A benchtop pipetting robot has its deck above a floor plate, with the feet under the floor. Design the pillars that join the two plates.

The deck is 8 mm thick and the floor 3 mm, with 42 mm of clear height between them. At each of 11 places the deck has a 3.4 mm hole, countersunk on top for an M3 screw, and the floor has a 3.4 mm hole on the same axis. The floor's edge is 9.5 mm from the nearest of these axes.

Almost everything above the deck stands on the pillars. The machine weighs 39 kg. If it is set down on one corner, a single pillar may take all of it. The space is closed and dry, at 15 to 30 °C, and is never wiped.

We need 3,300 a year, 11 for each robot.

Each pillar holds two plates 42 mm apart and takes 39 x 9.81 = 383 N at worst. I choose 14 mm drawn bar of aluminium 6061-T6, faced to length on the lathe and tapped M3 at both ends. The drawn surface stays as it is, so only the ends are machined.

All 11 must be equally long, or the screws would pull the deck out of flat. Facing both ends gives that length and keeps the ends square.

The floor's edge allows 19 mm of diameter. 14 mm stays well inside it and leaves 5.5 mm of metal round each thread. Under the full weight the end face sees 383 / 147 = 2.6 MPa, so strength decides nothing here.

The threads are 9 mm deep in holes drilled to 10 mm, which leaves 22 mm solid between them. In a dry space that nobody wipes, the aluminium needs no coating.

CAD program (CadQuery, mm):

```python
"""Pillar."""

import cadquery as cq

FLOOR_Z = (43, 46)
LEDGE_Z = 88
PITCH = {2.5: 0.45, 3: 0.5, 4: 0.7, 5: 0.8}


def thread_hole(body, face, d, depth):
    return (
        body.faces(face)
        .workplane(origin=(0, 0, 0))
        .cboreHole(d - PITCH[d], d, depth, depth + 2 * PITCH[d])
    )


length = LEDGE_Z - FLOOR_Z[1]
pillar = cq.Workplane("XY").circle(14 / 2).extrude(length)
for face in ("<Z", ">Z"):
    pillar = thread_hole(pillar, face, 3, 9)

result = pillar
```
